Inside the right wall of a power unit's case sits a block that carries the upper pin of its pull handle. x from the case's centreline, y back from the bay's face, z up from the handle's mid-height.
- Mounting plane x 50.7. Two M3 screws come through it at y 5 and 28.5, z 12, and reach in to x 46.5.
- Pin axis x 49, y −8.5. Its knurled neck, 2.58 diameter and 2.5 long, is pressed in from above and must stay fast. The handle's knuckle begins at z 14.15.
- With the handle open, its flat lies at x 49, y −11.8 to −14.5, z 14.15 to 17, and must stop there.
- Fan up to x 45.3; latch spring up to z 7.5. The case's front plate stands at y 0 to 1 up to z 14.2, and only above it is there a way forward to the pin. The case's flange lies overhead from z 17.7. Nothing beyond y −18.
- Loads: 50 N forward on the pin; when the handle is shoved sideways, 250 N on the stop and 225 N back through the pin.
- 200,000 a year.

An ear, a stop and a screwed foot in a space 5 mm wide point to a zinc die casting, painted black. The body spans x 45.7 to 50.7, which leaves 0.4 to the fan, and starts at z 8.3, clear of the spring.

The ear is 2.8 thick, bored 2.5 for a press of 0.08 on the neck. At 50 N forward the section through the hole sees about 55 MPa. In front of the pin the ear runs on as a nose to y −14.5, whose flat at x 49 stops the handle. A shove of 250 N bends its root by 250 × 1.95 / 4.5 = 108 MPa. Stop and pin forces nearly cancel, but they act about 4 mm apart in height and twist the block on its screws, so the shove needs a test.

The die draws along x, so the mounting face needs no draft. A pocket 3 deep between the two tapped holes keeps the section even.

The part in CadQuery (millimetres):

```python
"""Upper hinge block. The die draws along x, so that the face which is screwed to the wall has no draft."""

import cadquery as cq

W = 105
T = 0.8
FRONT_Y = 5
M3 = 3
PLATE_T = 1
PIVOT_X, PIVOT_Y = 49, -8.5
PIN_HOLE = 2.5
LUG = (-6, -3.3)  # ends of the arms, which meet the ears' noses when the handle is open
BLOCK_X, BLOCK_Y, BLOCK_Z = (45.7, W / 2 - T - PLATE_T), (2, 32), (8.3, 17.2)
BLOCK_SCREW_Y, BLOCK_SCREW_Z = (FRONT_Y, 28.5), 12
BLOCK_POCKET = (15, 4.5, 3)
BLOCK_PARTING, DIE_DRAFT = 49.6, 1.5
EAR_T, EAR_R, EAR_X, NOSE_Y = 2.8, 2.7, 52.1, PIVOT_Y + LUG[0]
EAR_Z = BLOCK_Z[1] - EAR_T
BLOCK = [(BLOCK_X[0], BLOCK_Y[1], 0), (BLOCK_X[0], 0, 2), (PIVOT_X - EAR_R, -2.5, 2), (PIVOT_X - EAR_R, PIVOT_Y - EAR_R, 2.2),
         (PIVOT_X, PIVOT_Y - EAR_R, 0.4), (PIVOT_X, NOSE_Y, 0.4), (EAR_X, NOSE_Y, 2), (EAR_X, -3, 2),
         (BLOCK_X[1], BLOCK_Y[0] - 0.5, 0), (BLOCK_X[1], BLOCK_Y[1], 0)]


def rounded(corners):
    """Outline through corners given as (u, v, radius)."""
    points = [corner[:2] for corner in corners]
    outline = cq.Sketch().polygon(points + points[:1])
    for u, v, r in corners:
        if r:
            outline = outline.vertices(cq.selectors.NearestToPointSelector((u, v, 0))).fillet(r).reset()
    return outline


(front, rear), (low, high) = BLOCK_Y, BLOCK_Z
side = rounded([(NOSE_Y - 1, EAR_Z, 0), (front, EAR_Z, 0.6), (front, low, 1), (rear, low, 1), (rear, high, 1), (NOSE_Y - 1, high, 0)])
plan = cq.Workplane("XY").placeSketch(rounded(BLOCK)).extrude(high + 1)
block = (
    cq.Workplane("YZ", origin=(BLOCK_PARTING, 0, 0))
    .placeSketch(side)
    .extrude(4, taper=DIE_DRAFT)
    .mirror("YZ", (BLOCK_PARTING, 0, 0), union=True)
    .intersect(plan)
)

# cored out between the screws
pocket = (
    cq.Workplane("YZ", origin=(BLOCK_X[0], sum(BLOCK_SCREW_Y) / 2, (low + high) / 2))
    .placeSketch(cq.Sketch().rect(*BLOCK_POCKET[:2]).vertices().fillet(1.5).reset())
    .extrude(BLOCK_POCKET[2], taper=3)
    .faces(">X")
    .edges()
    .fillet(0.6)
)

pin = cq.Workplane("XY").center(PIVOT_X, PIVOT_Y).circle(PIN_HOLE / 2).extrude(high)
screws = (
    cq.Workplane("YZ", origin=(BLOCK_X[0], 0, BLOCK_SCREW_Z))
    .pushPoints([(y, 0) for y in BLOCK_SCREW_Y])
    .circle(M3 / 2)
    .extrude(BLOCK_X[1] - BLOCK_X[0])
)

result = block.cut(pocket).cut(pin).cut(screws)
```
